A talking toy has a small speaker behind a grille in its back shell, and something must hold it there. The speaker is a racetrack, 40 x 20 mm and 8 mm deep, and weighs 10 g. It faces a flat seat with a foam gasket, 2 mm thick when free, which should end up at 1.35 mm so that sound doesn't leak round the front. Two bosses for 2 mm screws stand on the speaker's long axis, 25.3 mm to each side of its middle; their faces are 9.35 mm from the seat. The speaker's two thin wires leave its back 14 mm to one side. The toy gets dropped now and then, and 50,000 are built a year.

The bosses end 1.35 + 8 = 9.35 mm from the seat, level with the back of the speaker. A flat floor screwed against them therefore presses the foam to 1.35 mm every time, however hard the screws are driven.

The floor is 1.5 mm thick and carries an ear 6 mm wide at each end for the screws. From it an 8 mm wall surrounds the speaker and keeps it from sliding in a drop. The gap to the speaker's outline is 0.1 mm at the floor and 0.25 mm at the rim, so the speaker finds its own way in and the moulding leaves its core. The wall thins from 1.5 to 1.2 mm for the same reason.

A 5 mm hole lets the wires out. The cup is injection moulded in ABS, with no undercuts and no slide.

The model, in CadQuery:

```python
"""Speaker cup, drawn where it sits in the toy: x runs along the speaker, y toward the toy's back and z up.

The seat lies at y = 22, and the speaker's middle at x = 0, z = 24.3.
"""

import cadquery as cq

HANDS = (-1, 1)
THIN_WALL = 1.5
CLEAR_D = 2.2
FOAM_SQUEEZED = 1.35
LUG_D = 6
SPEAKER_W, SPEAKER_H, SPEAKER_T, SPEAKER_Z, SPEAKER_SEAT_Y = 40, 20, 8, 24.3, 22
CUP_SCREWS = [(hand * 25.3, SPEAKER_Z) for hand in HANDS]
CUP_WIRE_X, CUP_WIRE_D = -14, 5
SPEAKER_Y = SPEAKER_SEAT_Y - FOAM_SQUEEZED
CUP_Y = SPEAKER_Y - SPEAKER_T


def across(y):
    """The upright plane at y; sketches on it are in (x, z), and its normal points forward."""
    return cq.Workplane("XZ", origin=(0, y, 0))


def racetrack(grown, grown_at_speaker):
    """The speaker's outline, lofted from CUP_Y to SPEAKER_Y, grown by its own amount at each end."""
    return (
        across(CUP_Y)
        .moveTo(0, SPEAKER_Z)
        .slot2D(SPEAKER_W + 2 * grown, SPEAKER_H + 2 * grown)
        .workplane(offset=-SPEAKER_T)
        .moveTo(0, SPEAKER_Z)
        .slot2D(SPEAKER_W + 2 * grown_at_speaker, SPEAKER_H + 2 * grown_at_speaker)
        .loft()
    )


floor = (
    across(CUP_Y)
    .moveTo(0, SPEAKER_Z)
    .slot2D(SPEAKER_W + 3.2, SPEAKER_H + 3.2)
    .extrude(THIN_WALL)
    .moveTo(0, SPEAKER_Z)
    .slot2D(2 * CUP_SCREWS[1][0] + LUG_D, LUG_D)
    .extrude(THIN_WALL)
    .pushPoints(CUP_SCREWS)
    .circle(CLEAR_D / 2)
    .cutBlind(THIN_WALL)
    .moveTo(CUP_WIRE_X, SPEAKER_Z)
    .circle(CUP_WIRE_D / 2)
    .cutBlind(THIN_WALL)
)

cup = racetrack(1.6, 1.45).cut(racetrack(0.1, 0.25)).union(floor)

result = cup
```
